Design the upper housing of a 40 x 20 mm steering servo. It bolts the servo to its tray and holds the upper ends of the gear shafts. Origin: case centre, tray face; x towards the output.

- Tray holes on 50 x 10 mm, M3 in grommets or bare M4.
- Output at x = 10: shaft 5.99 mm, bearing 10 x 2.5 mm from z = 9.9, O-ring 6 x 0.8 above it. Radial load 321 N.
- Flanged bushes, 4.5 mm across, at x = -1 (345 N, thrust face z = 9.7) and x = -10 (z = 9.9).
- Gears reach z = 9.55 (9.75 at x = -10); the widest is 17.1 mm, at x = 10. The wheel of gear 3, at x = -1, is 14.8 mm across, from z = 7.05 up.
- A lug on the output, 3 mm wide, z = 6.7 to 9.55, must be stopped at ±95 degrees against 3.43 N m. It is 8.5 mm in radius up to z = 8.15, and slopes in to 6.5 mm at its top.
- Gear deck flange 37.56 x 17.56 mm, top at z = 1.1, to be centred, clamped and kept from turning.
- Silicone gasket round the deck, 39 x 19 mm outside and 0.5 mm wide, to be pressed by the housing's rim.
- Label 9.6 x 15.4 x 0.2 mm, sunk in the roof at x = -9.9.
- Four 2 mm thread-forming screws at (±17.7, ±7.6), ending at z = 6.2.
- The horn turns above z = 15. Splash-proof; 200,000 yearly.

Ears, bearing seats, stops and screw threads in one piece, at this volume, mean injection moulding. Glass-filled nylon, PA6-GF30, carries the loads. The mould parts under the ears, and the walls have 0.7 degrees of draft.

The room is 17.8 mm wide at its mouth, which clears the largest gear and leaves 1.1 mm walls. The bearing's seat is 9.95 mm for a press fit, in a 12.8 mm boss. The bush at x = -1 has the highest load, so its boss is 9 mm across and a web 4.5 mm wide ties it to the bearing's boss.

Two blocks, joined to side wall, ceiling and bearing boss, meet the lug's flanks. The stall force is about 3,430 / 6.5 = 530 N. Each block is cored against sink marks.

Ten crush ribs centre the deck. Four short lands near the corners, 0.02 mm tight, stop it turning. Pilot holes of 1.6 mm give the screws about 5 mm of thread.

The crush ribs stand 0.14 mm into the mouth, and each runs on up the wall to the ceiling, with the wall's draft. If they ended at the deck's rim, the room above them would be full width, and the core would tear them as it draws. On their way up they still clear the gears by 0.3 mm.

CAD program (build123d, mm):

```python
"""Top cover. Z is measured from the servo's bottom face, so the tray face is at z = 23.6 (TOP_Z0)."""

import math
from collections import namedtuple
from build123d import *

CASE_L = 40
CASE_W = 20
CASE_R = 1.4
BAND_Z1 = 23.5
DRAFT = 0.7
WALL, LEAD_IN = 1.2, 0.3
OUT_X = 10
SCREW_X, SCREW_Y = 17.7, 7.6
SCREW_D = 2
SCREW_PILOT_D = 1.6
SCREW_PILOT_Z = 31
TOP_Z0 = BAND_Z1 + 0.1  # clear of the middle case, so that it clamps the deck
EAR_L, EAR_W, EAR_R, EAR_Z1 = 55, 19, 4, 27
EAR_HOLE_D, EAR_HOLE_X, EAR_HOLE_Y, EAR_SLOT = 4.5, 25, 5, 2  # for a servo tray drilled 50 x 10, M3 in grommets or M4
RIB_W, RIB_X, RIB_TOE, RIB_H, EAR_EDGE_R = 1.5, 26, 0.6, 2, 0.25
EJECTOR_D, EJECTOR_X, EJECTOR_DEPTH = 2.8, 22, 0.1
SHOULDER, SHOULDER_BLENDS, SHOULDER_R = [(-20, 32.8), (3.5, 35.5), (14, 35.6), (20, 32.3)], (120, 3), 0.6
ROOF_Z, ROOF_FOOT_Z, ROOF_W, ROOF_X0, ROOF_X1, ROOF_R = 36.7, 32, 17.4, -15.7, 19, 0.9
ROOF_LEAN, ROOF_END_LEAN, BEVEL_X, BEVEL, BEVEL_R, ROOF_EDGE_R = 5, 25, 14.6, 35, 1.5, 0.25
PLATFORM_Z, PLATFORM_X, TONGUE_D, GROOVE_W, GROOVE_Z = 36.8, -3.4, 5, 0.7, 36.4
LABEL_X = -9.9
LABEL_L = 9.6
LABEL_W = 15.4
LABEL_R = 0.5
LABEL_DEPTH = 0.3
BOSS_D, BOSS_FOOT_D, BOSS_Z, BOSS_R, SKIRT_Z, SKIRT_LEAN, SHAFT_HOLE_D = 12, 12.5, 37.6, 0.4, 33.6, 41, 6.2
ROOM_L, ROOM_W, ROOM_CORNER, CEILING_W = 37.8, 17.8, 22.5, 15
SEAT_BOSS_D, CENTRE_BOSS_D, BUSH_BOSS_D, WEB_T, CENTRE_WEB_T = 12.8, 9, 6.9, 1, 4.5
STOP_ANGLE, STOP_L, STOP_LEAD_IN, STOP_CORE, STOP_CORE_D = 95, 6, 0.5, (4.6, 7.6), 1.4
REGISTER_R, REGISTER_PLAY, REGISTER_GRIP, REGISTER_RIB_R, REGISTER_RIB_PITCH = 1.2, 0.12, 0.02, 0.8, (12, 6)
REGISTER_LAND_X, REGISTER_LAND_L = 15.2, 2.8
SHAFT_GLAND_D = 7.25
SHAFT_GLAND_Z = 36.9
Gear = namedtuple("Gear", "module teeth shift tip_d pressure_angle backlash", defaults=(20, 0.02))
PINION_2, WHEEL_3 = Gear(0.4, 9, 0.5, 4.7), Gear(0.4, 36, -0.5, 14.8, backlash=0.03)
PINION_3, OUT_WHEEL = Gear(0.5, 11, 0.4, 6.85), Gear(0.5, 33, -0.4, 17.1, backlash=0.04)
FACE_1, FACE_2, FACE_3, FACE_4 = 1.2, 1.5, 2.5, 4.5
BUSH_D = 4.5
BUSH_L = 2
BUSH_CHAMFER = 0.2
BUSH_FLANGE_D = 5.5
BUSH_FLANGE_T = 0.3
END_FLOAT, GEAR_GAP = 0.15, 0.35  # each gear lies on its lower thrust face, and lifted by its float still clears the next
CENTRE_X = OUT_X - OUT_WHEEL.module * (OUT_WHEEL.teeth + PINION_3.teeth) / 2
BRIDGE_X = CENTRE_X - WHEEL_3.module * (WHEEL_3.teeth + PINION_2.teeth) / 2
DECK_Z0 = 20.4
DECK_RIM_Z = 24.7
GEAR_1_Z = DECK_Z0 + BUSH_L
WHEEL_2_Z = GEAR_1_Z + FACE_1 + GEAR_GAP
GEAR_3_Z = WHEEL_2_Z + FACE_2 + GEAR_GAP
WHEEL_3_Z = GEAR_3_Z + FACE_4 + GEAR_GAP
TRAIN_TOP_Z = WHEEL_3_Z + FACE_3
TOP_BUSH_Z = TRAIN_TOP_Z + END_FLOAT
BRIDGE_BUSH_Z = TRAIN_TOP_Z + GEAR_GAP
HANG_Z = TOP_BUSH_Z + BUSH_FLANGE_T
SPLINE_Z1 = 41.3
Bearing = namedtuple("Bearing", "bore outside width inner_land outer_land")
UPPER_BEARING = Bearing(6, 10, 2.5, 7, 9)
UPPER_BEARING_Z = TRAIN_TOP_Z + GEAR_GAP
UPPER_SEAT_D = 9.95
LUG_W, LUG_D, LUG_TOP_D = 3, 17, 13
UP = (Align.CENTER, Align.CENTER, Align.MIN)
DOWN = (Align.CENTER, Align.CENTER, Align.MAX)
SCREW_PLACES = [(i * SCREW_X, j * SCREW_Y) for i in (1, -1) for j in (1, -1)]


def tan(angle):
    return math.tan(math.radians(angle))


def polar(radius, angle):
    return radius * math.cos(math.radians(angle)), radius * math.sin(math.radians(angle))


def level(z):
    return Plane.XY.offset(z)


def octagon_points(length, width, corner, inset=0, x_from=None):
    """A rectangle whose corners are cut off along |x| + |y| = corner, to pass the case screws; x_from ends it square there."""
    a, b, c = length / 2 - inset, width / 2 - inset, corner - inset * math.sqrt(2)
    lead_end = [(c - b, -b), (a, a - c), (a, c - a), (c - b, b)]
    return lead_end + ([(-x, -y) for x, y in lead_end] if x_from is None else [(x_from + inset, b), (x_from + inset, -b)])


def octagon(length, width, corner, radius, inset=0, x_from=None):
    with BuildSketch() as sketch:
        Polygon(*octagon_points(length, width, corner, inset, x_from), align=None)
        fillet(sketch.vertices(), radius)
    return sketch.sketch


def turned(points):
    """A solid of revolution about Z, from (diameter, z) points."""
    with BuildPart() as part:
        with BuildSketch(Plane.XZ):
            Polygon(*[(d / 2, z) for d, z in points], align=None)
        revolve(axis=Axis.Z)
    return part.part


def above_shoulder(drop=0):
    with BuildPart() as part:
        with BuildSketch(Plane.XZ) as side:
            Polygon(*[(x, z - drop) for x, z in SHOULDER], (CASE_L / 2, SPLINE_Z1), (-CASE_L / 2, SPLINE_Z1), align=None)
            for (x, z), radius in zip(SHOULDER[1:], SHOULDER_BLENDS):
                fillet(side.vertices().sort_by_distance((x, z - drop))[0], radius)
        extrude(amount=CASE_W, both=True)
    return part.part


def roof(width, top_z, foot_z, inset=0):
    """The raised middle of the top cover: it leans in at the motor end and is bevelled at the lead end."""
    with BuildPart() as part:
        for z in (foot_z, top_z):
            x0 = ROOF_X0 + inset - (PLATFORM_Z - z) * tan(ROOF_END_LEAN)
            x1 = ROOF_X1 - inset + (foot_z - z) * tan(2 * DRAFT)
            with BuildSketch(level(z)):
                with Locations(((x0 + x1) / 2, 0)):
                    RectangleRounded(x1 - x0, width + 2 * (top_z - z) * tan(ROOF_LEAN), ROOF_R)
        loft(ruled=True)
        split(bisect_by=Plane((BEVEL_X, 0, ROOF_Z - inset), z_dir=(-tan(BEVEL), 0, -1)))
    return part.part


def beside_platform(gap=0):
    """What lies toward the shaft from the label's platform and its half-round tongue."""
    with BuildSketch() as sketch:
        with Locations((PLATFORM_X + gap, 0)):
            Rectangle(CASE_L, CASE_L, align=(Align.MIN, Align.CENTER))
        with Locations((PLATFORM_X + GROOVE_W, 0)):
            Circle(TONGUE_D / 2 + gap, mode=Mode.SUBTRACT)
    return sketch.sketch


def ears():
    """Each has two open holes and a rib."""
    with BuildPart() as rib:
        with BuildSketch(Plane.XZ):
            flank = [(RIB_X, EAR_Z1), (RIB_X, EAR_Z1 + RIB_TOE), (CASE_L / 2 - 0.5, EAR_Z1 + RIB_H)]
            Polygon(*flank, *[(-x, z) for x, z in reversed(flank)], align=None)
        extrude(amount=RIB_W / 2, both=True)
        fillet([e for e in rib.edges() if e.center().Z > EAR_Z1 + 0.1 and abs(e.center().X) > CASE_L / 2], EAR_EDGE_R)
    with BuildPart() as part:
        with BuildSketch(level(TOP_Z0)):
            RectangleRounded(EAR_L, EAR_W, EAR_R)
        extrude(amount=EAR_Z1 - TOP_Z0, taper=DRAFT)
        fillet(part.edges().group_by(Axis.Z)[-1], EAR_EDGE_R)
        with BuildSketch(level(TOP_Z0)):
            with GridLocations(2 * EAR_HOLE_X, 2 * EAR_HOLE_Y, 2, 2):
                Circle(EAR_HOLE_D / 2)
            with GridLocations(EAR_L, 2 * EAR_HOLE_Y, 2, 2):
                Rectangle(EAR_HOLE_D, EAR_SLOT)
        extrude(amount=EAR_Z1 - TOP_Z0, taper=-DRAFT, mode=Mode.SUBTRACT)
        add(rib.part)
    return part.part


def top_cover_skin():
    with BuildPart() as raised:
        add(roof(ROOF_W, PLATFORM_Z, ROOF_FOOT_Z))
        # A groove parts the label's platform from the roof, which lies a little lower
        extrude(level(GROOVE_Z) * (beside_platform() - beside_platform(GROOVE_W)), PLATFORM_Z - GROOVE_Z, mode=Mode.SUBTRACT)
        extrude(level(ROOF_Z) * beside_platform(), PLATFORM_Z - ROOF_Z, mode=Mode.SUBTRACT)
        fillet(raised.edges().filter_by(Axis.Y).filter_by_position(Axis.X, BEVEL_X - 0.1, BEVEL_X + 0.1), BEVEL_R)
        rim = [e for e in raised.edges() if e.bounding_box().min.Z > ROOF_FOOT_Z + 0.1 and e.bounding_box().size.X > TONGUE_D]
        fillet(rim, ROOF_EDGE_R)
    with BuildPart() as part:
        with BuildSketch(level(TOP_Z0)):
            RectangleRounded(CASE_L, CASE_W, CASE_R)
        extrude(amount=ROOF_Z - TOP_Z0, taper=DRAFT)
        add(above_shoulder(), mode=Mode.SUBTRACT)
        crown = [e for e in part.edges() if e.bounding_box().min.Z > ROOF_FOOT_Z]
        fillet([e for e in crown if e.bounding_box().size.Y < CASE_W / 2 or abs(e.center().X) > ROOM_L / 2], SHOULDER_R)
        add(raised.part)
        # Shaft boss, with its skirt down the bevel
        skirt_d = BOSS_FOOT_D + 2 * (ROOF_Z - SKIRT_Z) * tan(SKIRT_LEAN)
        boss = turned([(0, SKIRT_Z), (skirt_d, SKIRT_Z), (BOSS_FOOT_D, ROOF_Z), (BOSS_D, BOSS_Z), (0, BOSS_Z)])
        with Locations((OUT_X, 0)):
            add(boss)
        fillet(part.edges().group_by(Axis.Z)[-1], BOSS_R)
        with BuildSketch(level(PLATFORM_Z)):
            with Locations((LABEL_X, 0)):
                RectangleRounded(LABEL_L + 0.3, LABEL_W + 0.3, LABEL_R + 0.15)
        extrude(amount=-LABEL_DEPTH, mode=Mode.SUBTRACT)
        add(ears())
    return part.part


def lug_sweep(gap=0):
    """The room through which the output gear's stop lug turns; its outer corner slopes like the cover's bevel."""
    z0, top, tip_d, top_d = GEAR_3_Z + FACE_4, TRAIN_TOP_Z + gap, LUG_D + gap, LUG_TOP_D + gap
    return turned([(0, z0), (tip_d, z0), (tip_d, top - (tip_d - top_d) / 2 * tan(BEVEL)), (top_d, top), (0, top)])


def stop_block(side):
    """It meets the lug's flank, joins side wall, ceiling and bearing boss, and lets the bearing and gear 3 pass. It is cored against sinking."""
    plane = Plane((OUT_X, 0, WHEEL_3_Z), x_dir=(*polar(1, side * STOP_ANGLE), 0), z_dir=(0, 0, 1))
    pass_r, height = UPPER_BEARING.outside / 2 + 0.05, ROOF_Z - WHEEL_3_Z
    with BuildPart() as part:
        with BuildSketch(plane):
            with Locations((CASE_W / 4, side * (LUG_W + STOP_L) / 2)):
                Rectangle(CASE_W / 2, STOP_L)
        extrude(amount=height, taper=-DRAFT)
        with Locations((OUT_X, 0, WHEEL_3_Z)):
            Cylinder(pass_r, height, align=UP, mode=Mode.SUBTRACT)
            Cone(pass_r + STOP_LEAD_IN, pass_r, STOP_LEAD_IN, align=UP, mode=Mode.SUBTRACT)
        with Locations((CENTRE_X, 0, WHEEL_3_Z)):
            clear_r = WHEEL_3.tip_d / 2 + GEAR_GAP
            Cone(clear_r, clear_r - height * tan(DRAFT), height, align=UP, mode=Mode.SUBTRACT)
        with Locations((STOP_CORE[0], side * STOP_CORE[1], WHEEL_3_Z)):
            Cone(STOP_CORE_D / 2, STOP_CORE_D / 2 - height * tan(DRAFT), height, align=UP, mode=Mode.SUBTRACT)
    return part.part


def top_cover_room():
    """All that is hollow in the top cover."""
    seat_top, gland_mouth = UPPER_BEARING_Z + UPPER_BEARING.width, SHAFT_GLAND_D + 2 * LEAD_IN * tan(30)
    seat = turned([(0, HANG_Z), (UPPER_SEAT_D + 2 * LEAD_IN, HANG_Z), (UPPER_SEAT_D, HANG_Z + LEAD_IN), (UPPER_SEAT_D, seat_top),
                   (gland_mouth, seat_top), (SHAFT_GLAND_D, seat_top + LEAD_IN), (SHAFT_GLAND_D, SHAFT_GLAND_Z),
                   (SHAFT_HOLE_D, SHAFT_GLAND_Z), (SHAFT_HOLE_D, BOSS_Z), (0, BOSS_Z)])
    with BuildPart() as part:
        extrude(level(DECK_RIM_Z) * octagon(ROOM_L, ROOM_W, ROOM_CORNER, 1), ROOF_Z - DECK_RIM_Z, taper=DRAFT)
        add(above_shoulder(WALL + 0.1) - roof(CEILING_W, ROOF_Z - WALL, ROOF_FOOT_Z - 2, WALL + 0.4), mode=Mode.SUBTRACT)
        with Locations((OUT_X, 0)):
            add(lug_sweep(GEAR_GAP))
        # Bosses for the bearing and the two bushes, tied by webs; the centre pin's takes the side load of the last two meshes
        with BuildSketch(level(HANG_Z)):
            with Locations((OUT_X, 0)):
                Circle(SEAT_BOSS_D / 2)
            with Locations((CENTRE_X, 0)):
                Circle(CENTRE_BOSS_D / 2)
                Rectangle(OUT_X - CENTRE_X, CENTRE_WEB_T, align=(Align.MIN, Align.CENTER))
            with Locations((BRIDGE_X, 0)):
                Circle(BUSH_BOSS_D / 2)
            Rectangle(OUT_X - BRIDGE_X, WEB_T)
        extrude(amount=ROOF_Z - HANG_Z, mode=Mode.SUBTRACT)
        with Locations((OUT_X, 0)):
            add(seat)
        for side in (1, -1):
            add(stop_block(side), mode=Mode.SUBTRACT)
        # Register for the deck's flange, which ten crush ribs centre; its round corners leave the rim over the gasket
        with BuildSketch(level(TOP_Z0)):
            RectangleRounded(ROOM_L, ROOM_W, REGISTER_R)
            # Four lands under the stiff corner blocks keep the train's reaction from turning the deck, and the potentiometer with it
            with GridLocations(2 * REGISTER_LAND_X, ROOM_W, 2, 2):
                Rectangle(REGISTER_LAND_L, 2 * (REGISTER_PLAY + REGISTER_GRIP), mode=Mode.SUBTRACT)
        extrude(amount=DECK_RIM_Z - TOP_Z0)
        # The crush ribs run on up the wall to the ceiling, with its draft, so that the core draws without tearing them
        sunk, rib_h = 2 * (REGISTER_RIB_R - REGISTER_PLAY - REGISTER_GRIP), ROOF_Z - TOP_Z0
        rib = (REGISTER_RIB_R, REGISTER_RIB_R + rib_h * tan(DRAFT), rib_h)
        with Locations((0, 0, TOP_Z0)):
            with GridLocations(REGISTER_RIB_PITCH[0], ROOM_W + sunk, 3, 2):
                Cone(*rib, align=UP, mode=Mode.SUBTRACT)
            with GridLocations(ROOM_L + sunk, REGISTER_RIB_PITCH[1], 2, 2):
                Cone(*rib, align=UP, mode=Mode.SUBTRACT)
        # The bushes' seats, and the screws' pilot holes
        with Locations((CENTRE_X, 0, HANG_Z), (BRIDGE_X, 0, BRIDGE_BUSH_Z + BUSH_FLANGE_T)):
            Cylinder(BUSH_FLANGE_D / 2 + 0.1, BUSH_FLANGE_T, align=DOWN)
            Cylinder(BUSH_D / 2, BUSH_L - BUSH_FLANGE_T + 0.1, align=UP)
            Cone(BUSH_D / 2 + BUSH_CHAMFER * tan(30), BUSH_D / 2, BUSH_CHAMFER, align=UP)
        with Locations(*[(x, y, DECK_RIM_Z) for x, y in SCREW_PLACES]):
            Cylinder(SCREW_PILOT_D / 2, SCREW_PILOT_Z - DECK_RIM_Z, align=UP)
            Cone(SCREW_D / 2, SCREW_PILOT_D / 2, LEAD_IN, align=UP)
        # The mark of an ejector pin under each ear
        with Locations((EJECTOR_X, 0, TOP_Z0), (-EJECTOR_X, 0, TOP_Z0)):
            Cylinder(EJECTOR_D / 2, EJECTOR_DEPTH, align=UP)
    return part.part


with BuildPart() as part:
    add(top_cover_skin())
    add(top_cover_room(), mode=Mode.SUBTRACT)

result = part.part
```
